This arm carries a drive wheel and a front caster of an indoor delivery robot, and rocks 8° each way. Make one part for left and right; 400 a year. Positions are from the wheel axle's centre, in side view.

- Pivot sleeve, 24.05 mm outside, pressed in: 100 ahead, 5.5 below.
- Axle end: 17 mm round with level flats 14 apart, 25 long. A cap clamps it from below with four M5 on 12 (across) × 30, leaving a 1 mm gap.
- Brake, against the outboard face: three M5 at 20.5 above and 35.5 ahead and behind, and at 41 above.
- Caster mount: top face 23.5 above, two M6 at 180 and 220 ahead.
- Stop pin, 10 mm, pressed in: 74 behind, 27.5 above.
- Floor plate: top 27.5 below.

The wheel pushes up with 225 N and the caster with 270 N, up to 220 ahead; double both over sills. Brake torque is 8 N m.

Every interface lies in one side view, so the rocker is a flat bar of 6061-T6, 25 mm thick to match the axle's flats, 316 long and 70 high at the pivot. The underside is milled in one set-up and the cross bores in the next. Both faces are alike, so the same part fits left and right.

The underside steps to suit its neighbours. The nose is 24 mm high above the caster mount. Over a sill, 540 N at 103 mm from the pivot boss gives 55.6 N m, or 23 MPa on the 25 × 24 section.

The middle is a flat land with a groove 17.1 wide and 6.5 deep for the upper half of the axle's flats. Brake and cap thus share one solid block. The tail's underside is 10 mm higher, and stays about 12 mm above the floor plate at full drop.

The pivot and pin bores are countersunk on both faces, to lead the pressed parts in from either side.

The model, in FreeCAD:

```python
"""Rocker. Its origin lies on the land, over the axle; the pivot's boss hangs below. It is alike on both faces, and fits either side."""

import math

import FreeCAD as App
import Part
from FreeCAD import Vector

CLEAR = {3: 3.4, 4: 4.5, 5: 5.5, 6: 6.6}
CASTER_Y = 200
CASTER_H = 100
WHEEL_D = 165
AXLE_END = -82
AXLE_FLAT = -57
AXLE_AF = 14
BRAKE_PCD = 82
AXLE_Z = WHEEL_D / 2
PIVOT_Y = -CASTER_Y / 2
PIVOT_Z = 77
ROCKER, ROCKER_ENDS, BOSS_R, TAIL_Y, TAIL_RISE = (AXLE_FLAT - AXLE_END, 70), (-230, 86), 17, 45, 10
CAP_SCREWS = (12, 30)
CLAMP_GAP = 1
CLAMP_W = 17.1
CLAMP_TAP = 12
CLAMP_DEPTH = (AXLE_AF - CLAMP_GAP) / 2
ROCKER_Z = AXLE_Z + CLAMP_GAP / 2
ROCKER_DROP = ROCKER_Z - PIVOT_Z + BOSS_R
MOUNT_T = 6
MOUNT_SCREWS = 40
MOUNT_TAP = 12
NOSE_RISE = CASTER_H + MOUNT_T - ROCKER_Z
ROCKER_STEPS = {"nose": (ROCKER_ENDS[0], PIVOT_Y - BOSS_R, NOSE_RISE), "land": (PIVOT_Y + BOSS_R, ROCKER_ENDS[1], 0), "tail": (TAIL_Y, ROCKER_ENDS[1], TAIL_RISE)}  # from y, to y, up to z
SLEEVE_D = 24
PIN_Y = 74
PIN_Z = 110
PIN_D = 10
PIN_GRIP = 0.03
BRAKE_BOLTS = [(BRAKE_PCD / 2 * math.cos(math.radians(angle)), BRAKE_PCD / 2 * math.sin(math.radians(angle))) for angle in (120, 180, 240)]
ROCKER_BOLTS = [(y, AXLE_Z - x - ROCKER_Z) for x, y in BRAKE_BOLTS]

(width, high), (nose, tail) = ROCKER, ROCKER_ENDS
rocker = Part.makeBox(width, tail - nose, high, Vector(-width / 2, nose, -ROCKER_DROP))
for start, end, rise in ROCKER_STEPS.values():  # the caster's mount lies under the nose, and the tail clears the base
    rocker = rocker.cut(Part.makeBox(width, end - start, high, Vector(-width / 2, start, rise - high)))
rocker = rocker.cut(Part.makeBox(width, CLAMP_W, CLAMP_DEPTH, Vector(-width / 2, -CLAMP_W / 2, 0)))  # takes the axle's flat

for y, z, d in ((PIVOT_Y, PIVOT_Z, SLEEVE_D), (PIN_Y, PIN_Z, PIN_D - PIN_GRIP)):
    rocker = rocker.cut(Part.makeCylinder(d / 2, width, Vector(-width / 2, y, z - ROCKER_Z), Vector(1, 0, 0)))
    for side in (1, -1):
        rocker = rocker.cut(Part.makeCone(d / 2 + 0.5, d / 2, 0.5, Vector(side * width / 2, y, z - ROCKER_Z), Vector(-side, 0, 0)))

holes = [Part.makeCylinder(CLEAR[5] / 2, width, Vector(-width / 2, y, z), Vector(1, 0, 0)) for y, z in ROCKER_BOLTS]
for x in (-CAP_SCREWS[0] / 2, CAP_SCREWS[0] / 2):
    for y in (-CAP_SCREWS[1] / 2, CAP_SCREWS[1] / 2):
        holes.append(Part.makeCylinder(5 / 2, CLAMP_TAP, Vector(x, y, 0)))
for y in (-MOUNT_SCREWS / 2, MOUNT_SCREWS / 2):
    holes.append(Part.makeCylinder(6 / 2, MOUNT_TAP, Vector(0, y - CASTER_Y, NOSE_RISE)))
rocker = rocker.cut(holes).removeSplitter()

result = rocker
Part.show(result)
```
